- Closes a hand hole in the side of a robot's forearm, through which a motor inside is plugged in.
- Hand hole: 150 x 80 mm with 20 mm corners, in a flat faced pad of 184 x 116 mm.
- Two leads, 10 and 6 mm thick, enter here. They come from the elbow's end and pass the cover's plane 45 mm from the hole's centre, towards that end.
- Their plugs are already fitted, 28 and 22 mm across. It must be possible to take the cover off its leads without cutting a plug off.
- No load but a knock or a leaning hand. Dust must stay out.
- It moves with the arm, so weight counts.
- 1,500 a year.

The plugs decide the opening. A 40 mm hole lets the 28 mm plug through, then the other; a split rubber grommet goes in round the leads afterwards. The grommet chosen does not yet keep dust out: its single 18 mm bore has 254 mm², the leads fill 107, and about 148 stay open. Before the cover is made, it must be changed for one that fits the same 40 mm hole but has a 10 mm and a 6 mm hole, each slit to the rim. The hole sits 45 mm off centre, where the leads arrive, so they need no extra bend.

The cover is flat sheet, as the pad is flat. It is 3 mm of 5052 aluminium, about 0.16 kg, stiff enough for a leaning hand and free of rust under its paint. A folded rim would add a step and close nothing more.

Six M5 screws stand in two rows, 70 mm apart along each long side and 9 mm outside the hand hole. With that spacing the sheet stays down on its sealant between them. The outline matches the pad, with 16 mm corners. Laser cutting gives the outline and all seven holes in one pass.

The part in build123d (millimetres):

```python
"""Hatch cover."""

from collections import namedtuple
from math import acos, atan2, cos, hypot, pi, sin
from build123d import *

LEAD = 0.5
CLEAR = {3: 3.4, 4: 4.5, 5: 5.5, 6: 6.6, 8: 9, 10: 11, 12: 13.5, 16: 17.5, 20: 22, 24: 25}


def paired(points):
    return [(x, side * y) for x, y in points for side in (1, -1)]


def spot(frame, x=0, y=0, z=0):
    return [round(v, 4) for v in (frame * Pos(x, y, z)).position]


def way(frame, x=0, y=0, z=0):
    return [round(v, 7) for v in ((frame * Pos(x, y, z)).position - frame.position).normalized()]


Bore = namedtuple("Bore", "at along d depth thread pitch thread_depth reamed countersink", defaults=(0, 0, 0, False, 0))


def drilled(points, z, sense, d, depth, frame=Pos(), reamed=False):
    """Holes that start at height z of the frame and run along its Z (sense 1) or against it (-1)."""
    return [Bore(spot(frame, *p, z), way(frame, z=sense), d, depth, reamed=reamed) for p in points]


def broken(profile):
    """The corners of a profile; a third number at a corner is a chamfer."""
    points = []
    for before, here, after in zip(profile[-1:] + profile, profile, profile[1:] + profile[:1]):
        corner = Vector(here[:2])
        ends = [corner + (Vector(p[:2]) - corner).normalized() * here[2] for p in (before, after)] if here[2:] else [corner]
        points += [(p.X, p.Y) for p in ends]
    return points


def turned(profile, angle=360):
    """A profile of (radius, z) revolved about Z."""
    return Solid.revolve(Face(Wire.make_polygon([(r, 0, z) for r, z in broken(profile)])), angle, Axis.Z)


def cut(*shapes):
    add(list(shapes), mode=Mode.SUBTRACT)


def drill(bores):
    """Cuts holes, each with its drill point, into the part that is being built."""
    tools = []
    for b in bores:
        mouth = [(b.thread / 2, -1), (b.thread / 2, b.thread_depth), (b.d / 2, b.thread_depth)] if b.thread else [(b.d / 2, -1)]
        if b.countersink:
            mouth[:1] = [(b.countersink / 2, -1), (b.countersink / 2, 0), (b.countersink / 2 - LEAD, LEAD)]
        tools.append(Plane(b.at, z_dir=b.along).location * turned([(0, -1), *mouth, (b.d / 2, b.depth), (0, b.depth + 0.3 * b.d)]))
    cut(*tools)


def belt(circles, z=0, inset=0):
    """The outline that wraps circles (x, y, r) counter-clockwise; a negative r is a hollow curve."""
    circles = [(x, y, r - inset) for x, y, r in circles]
    if len(circles) == 1:
        return Face(Wire.make_circle(circles[0][2], Plane((*circles[0][:2], z))))
    spans = list(zip(circles, circles[1:] + circles[:1]))
    normals = [atan2(b[1] - a[1], b[0] - a[0]) - acos((a[2] - b[2]) / hypot(b[0] - a[0], b[1] - a[1])) for a, b in spans]
    edges = []
    for k, (a, b) in enumerate(spans):
        start, end = normals[k - 1], normals[k]
        turn = (end - start) % (2 * pi) - (2 * pi if a[2] < 0 else 0)
        points = [(c[0] + c[2] * cos(t), c[1] + c[2] * sin(t), z) for c, t in ((a, start), (a, start + turn / 2), (a, end), (b, end))]
        edges += [Edge.make_three_point_arc(*points[:3]), Edge.make_line(*points[2:])]
    return Face(Wire(edges))


def oblong(x0, x1, y0, y1, r):
    return [(x1 - r, y1 - r, r), (x0 + r, y1 - r, r), (x0 + r, y0 + r, r), (x1 - r, y0 + r, r)]


HATCH_T = 3
HATCH_HOLE = 40
HATCH_SHAPE = oblong(-92, 92, -58, 58, 16)
HATCH_SCREWS, HATCH_GROMMET = paired([(-70, 49), (0, 49), (70, 49)]), [(-45, 0)]

with BuildPart() as part:
    extrude(belt(HATCH_SHAPE), HATCH_T)
    drill(drilled(HATCH_SCREWS, 0, 1, CLEAR[5], HATCH_T) + drilled(HATCH_GROMMET, 0, 1, HATCH_HOLE, HATCH_T))

result = part.part
```
